We need 500,000 supply terminals a year, five for each wall-mounted car charger. Each joins the building's wiring to a pair of spring leaves that grip a plug-in blade, and carries 32 A continuously.

Dimensions are from the end where the wire enters, and from the underside. The wire is one 16 mm² core, or two of 10 mm² in a twin ferrule, stripped 12 mm. It arrives through a housing mouth 9.5 mm wide and 11 mm high, whose outer face is 4.5 mm in front of the terminal. An M6 × 12 grub screw clamps it from above, 6.5 mm in, at 5 Nm.

The leaves are 12 mm wide. They lie flat on the two long sides, 11 mm apart, held by 3 mm rivets 18 and 26 mm in and 8 mm up. The terminal drops into a pocket of 11.2 × 30.9 mm, only 1.8 mm deep so that the leaves stay above it, under a roof at 16 mm with a 6.8 mm hole over the screw. The wiring bay is outdoors, damp and unsealed, at −30 to +50 °C.

A pillar terminal suits this: a solid block with a bore for the wire and a screw across it. The outside is a plain rectangle, so I saw 30.5 mm lengths from 11 × 16 mm bar and leave its four long faces as they are. Only holes remain to be made, and C360 brass drills and taps cleanly. Tin protects it in the damp bay.

The bore is 7.5 mm, for the thick core or the twin ferrule, and 13 mm deep for a 12 mm strip. The screw meets it halfway along. At 5 Nm it presses with roughly 5 / (0.2 × 0.006) = 4,200 N. So the bore sits low, with its axis 6.7 mm up: that leaves about 5.5 mm of thread above it and nearly 3 mm of brass below.

For two cores, a 12 mm strip is too short. With their insulation they are about 6 mm thick each, so the twin ferrule's collar can't pass the mouth and stops 4.5 mm in front of the terminal. A 12 mm sleeve then reaches 12 − 4.5 = 7.5 mm in, while the screw's 4 mm tip presses as far as 8.5 mm. So for two cores I specify a 14 mm sleeve, and the cores are stripped to fill it. It reaches 14 − 4.5 = 9.5 mm in, 1 mm past the tip's far edge. The wiring instructions must give this length beside the single core's 12 mm strip.

Current doesn't decide the size. The weakest section, through the screw hole, still has about 96 mm², or 0.33 A/mm².

Two 3.1 mm cross holes take the rivets. The nearer one clears the drilled tip of the bore by about 1.5 mm.

The part in build123d (millimetres):

```python
"""Terminal. A pillar terminal for solid or ferruled cores: one of up to 16 mm2, or two of 10 in a twin ferrule with a 14 mm sleeve."""

from build123d import *

TERMINAL_W = 11
TERMINAL_H = 16
TERMINAL_L = 30.5
CORE_D, CORE_Z, CORE_DEPTH, CLAMP_D, CLAMP_Y, CLAMP_DEPTH = 7.5, 6.7, 13, 6, 6.5, 11
RIVET_HOLE = 3.1
RIVET_Y = 26
RIVET_PITCH = 8


def level(z):
    return Plane.XY.offset(z)


with BuildPart() as terminal:
    Box(TERMINAL_W, TERMINAL_L, TERMINAL_H, align=(Align.CENTER, Align.MIN, Align.MIN))
    with BuildSketch(level(CORE_Z)):
        Polygon((0, 0), (CORE_D / 2, 0), (CORE_D / 2, CORE_DEPTH), (0, CORE_DEPTH + 0.3 * CORE_D), align=None)
    revolve(axis=Axis((0, 0, CORE_Z), (0, 1, 0)), mode=Mode.SUBTRACT)
    with Locations((0, CLAMP_Y, TERMINAL_H)):
        Hole(CLAMP_D / 2, CLAMP_DEPTH)
    with Locations(Plane.YZ), Locations([(y, TERMINAL_H / 2) for y in (RIVET_Y - RIVET_PITCH, RIVET_Y)]):
        Hole(RIVET_HOLE / 2)

result = terminal.part
```
